This piece joins a 10 mm motor to a gear ring and keeps both from turning in a housing, against 35 mN m in a jam; 3,000 are needed a year, indoors, at 0 to 50 °C. On the motor's face are a pilot, 3.47 mm across and 1 mm long, and two M1.4 threads, 2 mm deep, 3.1 mm either side of the axis, for screws with heads 2 mm wide and 0.5 mm high. Ahead of that face lies the ring's seat, 9.2 mm across and 1.3 mm deep, with a 5.8 mm notch at the bottom that lines up with a slot of the same width below the housing's 10.1 mm bore; a thin washer, 7.7 mm outside and 3.6 mm inside, runs against the front, and the motor's flat lead passes 5.37 mm below the axis.

Three jobs fit in one disc that fills the ring's seat, 1.3 mm thick. Its lug and off-centre holes make it a milled part. 7075 is chosen for strength, since only 0.6 mm of metal lies under the screw heads.

The disc is 9.23 mm across, 0.03 mm over its seat, so it presses in and the gearbox and motor handle as one. A 0.2 mm chamfer in front starts it.

The lug is 5.5 mm wide and passes through the notch into the housing's slot. It meets the slot's side about 4.4 mm from the axis, so a jam puts 35 / 4.4 = 8 N on it. It ends 5.1 mm down, which leaves 0.27 mm above the motor's lead.

The 3.5 mm hole centres the motor on its pilot. Counterbores 2.2 mm wide and 0.7 mm deep sink the screw heads 0.2 mm below the face, so the washer runs clear of them.

CAD program (CadQuery, mm):

```python
"""Motor adapter. Pressed into the ring gear. Its lug clocks the motor to the ring, and keys both in the housing's channel.

The front, where the washer runs, is at z = 0 and the motor's face at z = 1.3; the axis is at x = y = 0, and the lug points down, to -Y.
"""

import cadquery as cq

PRESS = 0.03
SCREW_HOLE_D = 1.6
MOUTH = 0.2
ADAPTER_D, ADAPTER_T = 9.2, 1.3
LUG_W, LUG_DROP, LUG_R = 5.5, 5.1, 0.5
MOTOR_NOSE_D = 3.5
MOTOR_HOLES = [(-3.1, 0), (3.1, 0)]
COUNTERBORE_D = 2.2
COUNTERBORE_DEPTH = 0.7


outline = (
    cq.Workplane("XY")
    .circle((ADAPTER_D + PRESS) / 2)
    .extrude(ADAPTER_T)
    .moveTo(0, -LUG_DROP / 2)
    .rect(LUG_W, LUG_DROP)
    .extrude(ADAPTER_T)
    .edges("|Z")
    .filter(lambda e: abs(abs(e.Center().x) - LUG_W / 2) < 1e-4)
    .fillet(LUG_R)
)

result = (
    outline.faces("<Z")
    .edges()
    .chamfer(MOUTH)
    .faces("<Z")
    .workplane(origin=(0, 0, 0))
    .hole(MOTOR_NOSE_D)
    .pushPoints(MOTOR_HOLES)
    .cboreHole(SCREW_HOLE_D, COUNTERBORE_D, COUNTERBORE_DEPTH)
)
```
